Two lugs join a hydraulic cylinder's rod to a scissor lift. They stand side by side on a welded cross tube, with the rod's eye, 30 mm wide, between them and 0.5 mm of play on each side.

From the pin's axis as datum, the tube's flat face is 40 mm away. The tube is 80 mm square with 12 mm corner radii. The pin is 25 mm thick; its 54 mm head lies against one lug, and it must not turn in the lugs, since the rod's eye has the bearing bush. An M6 screw passes through the head 20.5 mm from the axis.

The rod pushes with 42 kN when the lift is down, at 24° to the line from pin to tube. When it is up, it pushes with 21 kN at 35°. Expect 300,000 lifts. We use 80 a year.

Each lug takes half the thrust, 21 kN. At 24° this is 19 kN straight into the tube and 8.5 kN across, which bends the foot with 8.5 kN x 40 mm = 340 Nm. The foot is 56 mm long, exactly the flat between the tube's corner radii, so the weld lies on flat steel. At 15 mm thick it sees 44 MPa of bending plus 23 MPa of compression. That is low for S355, as a part with this many lifts needs.

The eye's 32 mm radius leaves room for an M6 thread 20.5 mm from the axis, with 5 mm of steel to the bore and 8.5 mm to the edge. The screw in it keeps the pin still. Both lugs have the thread, so one drawing serves for both.

The outline is laser-cut. The 25 mm bore is reamed through the pair after welding, so that the pin bears evenly.

The model, in build123d:

```python
"""Rod lug."""

import math
from functools import cache
from build123d import *

def sin(degrees):
    return math.sin(math.radians(degrees))


def cos(degrees):
    return math.cos(math.radians(degrees))


lug_t = 15
lug_r = 32
cross_w = 80
cross_r = 12
ram_s = 720
thrust_s = 800
ram_pin_d = 25
ram_screw_r = 20.5


def holes(points, d):
    """Round holes in the open sketch."""
    with Locations(*points):
        Circle(d / 2, mode=Mode.SUBTRACT)


def polar(r, angle):
    return Vector(r * cos(angle), r * sin(angle))


def lug(bore, foot, back, r=lug_r, t=lug_t, threads=()):
    """An eye about the origin, on a foot 2 * foot long that lies back below it."""
    with BuildPart() as part:
        with BuildSketch(Plane.YZ):
            with BuildLine():
                reach = math.hypot(foot, back)
                angle = math.degrees(math.acos(r / reach) - math.atan2(back, foot))
                ends = polar(r, angle), polar(r, 180 - angle)
                ThreePointArc(ends[0], (0, r), ends[1])
                Polyline(ends[1], (-foot, -back), (foot, -back), ends[0])
            make_face()
            holes([(0, 0)], bore)
            for at in threads:
                holes([at], 6)
        extrude(amount=t / 2, both=True)
    return part.part


@cache
def make_rod_lug():
    return lug(ram_pin_d, cross_w / 2 - cross_r, thrust_s - ram_s - cross_w / 2, threads=[(0, ram_screw_r)])


result = make_rod_lug()
```
